On the side of a warehouse robot, five 22 mm panel devices must be reached through a window in the plastic outer shell, which itself may carry no wires. One is a battery isolator with a body 44 mm across behind the panel; the others have nuts 29 mm across their corners. The panel stands on the top edge of an upright steel plate, 12 mm thick and about 50 mm wide there, which can be welded to.

Take the middle of that edge as the datum. The window, 212 x 40 mm, is centred 48 mm above it; the shell's inside face is 17 mm outboard of the plate's outer face. A cover closes the space 86 mm up, and a wheel housing stands 140 mm ahead. A hand may push with 100 N, and fingers must not reach past the panel's sides or top. 200 a year.

Everything hangs on one short welded edge, so the panel is 4 mm S235, laser cut and flanged. A 100 N push at the switches, 48 mm up, puts 4.8 Nm into that edge: with 50 x 4² / 6 = 133 mm³, about 36 MPa. At an end switch, 84 mm aside, the same push also twists the edge with 8.4 Nm: 3 x 8400 / (50 x 4²) = 31.5 MPa of shear. Together, √(36² + 3 x 31.5²) is about 65 MPa, and S235 yields at 235.

Five 22.3 mm holes stand in a row at 42 mm pitch. The isolator's body and the next nut need 22 + 14.5 = 36.5 mm, and the row's 168 mm fits the window with 22 mm at each end.

The panel is 240 mm long and 82 mm high, larger than the window all round. Rims 24 mm deep turn outward at the top and both ends and stop 2 mm short of the shell, so they close the gap without rubbing. The bottom has no rim; there the panel runs 28 mm below the window.

The model, in build123d:

```python
"""Switch panel. Stands on the upright plate, behind a window in the rear shell, so that the shell carries no wire. Its rims close the gap to the shell.

The origin is the robot's: the middle of the plate's top edge lies at (260, 388, 146), with x to the rear, y outboard and z up.
"""

from build123d import *

UP = (0, 0, 1)
REAR = (1, 0, 0)
RIGHT = (0, 1, 0)
SIDES = (-1, 1)  # left and right, or front and rear
HANGING = (Align.CENTER, Align.CENTER, Align.MAX)
PANEL_HOLE, SWITCH_Z, SWITCH_PITCH = 22.3, 194, 42  # IEC 60947-5-1 22 mm panel hole
SWITCH_PANEL_Y, SWITCH_PANEL_L, SWITCH_PANEL_TOP, SWITCH_PANEL_T, SWITCH_PANEL_RIM = 385, 240, 228, 4, 24  # behind the right wheel
PIVOT_X = 260
CHEEK_TOP = 146


def at(x, y, z, way=UP, across=None):
    """A place whose z points along way."""
    return Location(Plane((x, y, z), x_dir=across, z_dir=way))


def holes(d, depth, places):
    with Locations(*places):
        Cylinder(d / 2, depth, align=HANGING, mode=Mode.SUBTRACT)


def block(x0, x1, y0, y1, z0, z1, mode=Mode.ADD):
    with Locations(((x0 + x1) / 2, (y0 + y1) / 2, (z0 + z1) / 2)):
        Box(abs(x1 - x0), abs(y1 - y0), abs(z1 - z0), mode=mode)


def folded(points, t, r):
    """Section of a bent strip: the points lie on one face, the metal to their left; r is the inside radius, or one for each bend."""
    points = [Vector(*p) for p in points]
    ways = [(b - a).normalized() for a, b in zip(points, points[1:])]
    lefts = [Vector(-w.Y, w.X) for w in ways]
    mitres = [lefts[0], *[(a + b) / (1 + a.dot(b)) for a, b in zip(lefts, lefts[1:])], lefts[-1]]
    others = [p + m * t for p, m in zip(points, mitres)]
    with BuildSketch() as section:
        Polygon(*points, *others[::-1], align=None)
        for k, (a, b) in enumerate(zip(ways, ways[1:]), 1):
            inner, outer = (others[k], points[k]) if a.cross(b).Z > 0 else (points[k], others[k])
            radius = r[k - 1] if isinstance(r, tuple) else r
            fillet(section.vertices().sort_by_distance(inner)[0], radius)
            fillet(section.vertices().sort_by_distance(outer)[0], radius + t)
    return section.sketch


def flange(corner, out, up, length, leg, t):
    """Folds a flange up from a sheet. corner: the middle of its outer edge, were it sharp; out: away from the sheet."""
    section = folded([(-2 * t - 1, 0), (0, 0), (0, leg)], t, t)
    extrude(Plane(corner, x_dir=out, z_dir=Vector(out).cross(Vector(up))) * section, length / 2, both=True)


SWITCHES = [at(PIVOT_X + k * SWITCH_PITCH, SWITCH_PANEL_Y + SWITCH_PANEL_T, SWITCH_Z, RIGHT, REAR) for k in range(-2, 3)]  # isolator, start, sounder, brake release, rescue socket

t, half, top = SWITCH_PANEL_T, SWITCH_PANEL_L / 2, SWITCH_PANEL_TOP - 2 * SWITCH_PANEL_T
with BuildPart() as panel:
    block(PIVOT_X - half + 2 * t, PIVOT_X + half - 2 * t, SWITCH_PANEL_Y, SWITCH_PANEL_Y + t, CHEEK_TOP, top)
    flange((PIVOT_X, SWITCH_PANEL_Y, SWITCH_PANEL_TOP), UP, RIGHT, 2 * (half - 2 * t), SWITCH_PANEL_RIM, t)
    for end in SIDES:
        flange((PIVOT_X + end * half, SWITCH_PANEL_Y, (CHEEK_TOP + top - 1) / 2), (end, 0, 0), RIGHT, top - 1 - CHEEK_TOP, SWITCH_PANEL_RIM, t)
    holes(PANEL_HOLE, t, SWITCHES)

result = panel.part
```
